- Keeps the cartridges in one column of a tape magazine from sliding out when it is carried or tipped.
- Datum: the outer face of the magazine's back wall (x 0, slots toward -x), the slots' side wall (y 0, slots toward +y), the middle slot (z 0).
- Five slots at z 0, ±25 and ±50. The back wall is 2.5 mm thick, with a window at each slot, y -0.5 to 7.3 and 8 mm high.
- A seated cartridge has its side at y 4.5. In it is a notch 1.9 mm deep and 8 mm long, centred at x -28.5.
- Screw bosses with 1.8 mm pilot holes at y 0, z ±12.5 and ±37.5.
- Latch parts pass 1.9 mm behind the wall, rivet heads 1.7 mm at z ±34, and the clips of the latch's rod 1.4 mm at z -2.4 to 2.4.
- A cartridge weighs 2 N. A robot pulls it out, and the retention may take up to 10 N of its pull.
- Eight per library, 24,000 a year.

Five slots in line call for one strip with five spring fingers, not five loose springs. At 24,000 a year a compound die and a multi-slide pay. The material is hard stainless 301, 0.6 mm thick, bent to an inside radius of four thicknesses so that it does not crack.

The flat spine lies on the back wall, held by four wafer-head screws. With 0.8 mm heads it takes 1.4 mm of the 1.7 mm that the rivets leave there. The rod's clips pass between the heads, over the 0.6 mm spine. Each finger is 7 mm wide and reaches through its window to a crest at x -28.5. The crest presses about 0.2 mm into the notch of a centred cartridge.

To leave, the cartridge pushes the crest back 2.1 mm. The 28.8 mm arm alone would have 3EI/L³ = 3 N/mm. The bend at its root and the foot below it, 6 mm of strip at nearly the full lever, add a third to its give, and the spine twists a little, so about 2 N/mm remain and the finger presses with about 4 N. The pull is greatest at about 1.4 mm, before the notch's edge reaches the crest's round top. The flank then slopes at 40°, and with friction of 0.2 to 0.3 the pull is 2.8 N x tan(51° to 57°) = 3.5 to 4.3 N: above the 2 N weight and below 10 N. The root sees about 290 MPa, which hard strip withstands.

The tip bends back toward the side wall, so an entering cartridge meets only the ramp.

The part in CadQuery (millimetres):

```python
"""Detent comb. Each finger's tip lies nearer the slot's side wall than the cartridge's side does, so that an entering cartridge meets only the ramp. Its crest presses 0.2 into the cartridge's notch."""

from math import tan
import cadquery as cq

ROW = 25
SLOT_X = 213.5
BACK_X = 216
ROWS = [ROW * k for k in range(-2, 3)]
FINGER_T, FINGER_W, FINGER_Y, DETENT = 0.6, 7, 3, 26

COMB_SCREWS = [z + ROW / 2 for z in ROWS[:-1]]


def fold(line, span, t, r=1):
    """A bent strip, by the corners of its middle line; r is the inside radius in thicknesses."""
    points = [cq.Vector(*p) for p in line]

    def left(direction):
        return cq.Vector(0, 0, 1).cross(direction) * (t / 2)

    start = points[0] + left((points[1] - points[0]).normalized())
    section = cq.Workplane("XY", origin=(0, 0, span[0])).moveTo(start.x, start.y)
    # up one side of the strip, across its end, and back down the other
    for way in (points, points[::-1]):
        for a, b, c in zip(way, way[1:], way[2:]):
            into, out = (b - a).normalized(), (c - b).normalized()
            setback = (r + 0.5) * t * tan(into.getAngle(out) / 2)
            bend = b - into * setback + left(into)
            end = b + out * setback + left(out)
            section = section.lineTo(bend.x, bend.y).tangentArcPoint((end.x, end.y), relative=False)
        side = left((way[-1] - way[-2]).normalized())
        for corner in (way[-1] + side, way[-1] - side):
            section = section.lineTo(corner.x, corner.y)
    return section.close().extrude(span[1] - span[0])


spine, apex = FINGER_T / 2, SLOT_X - BACK_X - DETENT

comb = (
    cq.Workplane("YZ")
    .moveTo((-10 - 1.6) / 2, 0)
    .rect(10 - 1.6, 4 * ROW + FINGER_W)
    .extrude(FINGER_T)
)

for z in ROWS:
    comb = comb.union(
        fold(
            [(spine, -3), (spine, FINGER_Y), (apex + 4.5, FINGER_Y), (apex, FINGER_Y + 4.3), (apex - 5, FINGER_Y - 0.2)],
            (z - FINGER_W / 2, z + FINGER_W / 2),
            FINGER_T,
            4,
        )
    )

tabs = (
    cq.Workplane("YZ")
    .pushPoints([((-3 + 3.6) / 2, z) for z in COMB_SCREWS])
    .rect(3 + 3.6, 8)
    .extrude(FINGER_T)
)
screw_holes = (
    cq.Workplane("YZ")
    .pushPoints([(0, z) for z in COMB_SCREWS])
    .circle(2.4 / 2)
    .extrude(3, both=True)
)

result = comb.union(tabs).cut(screw_holes)
```
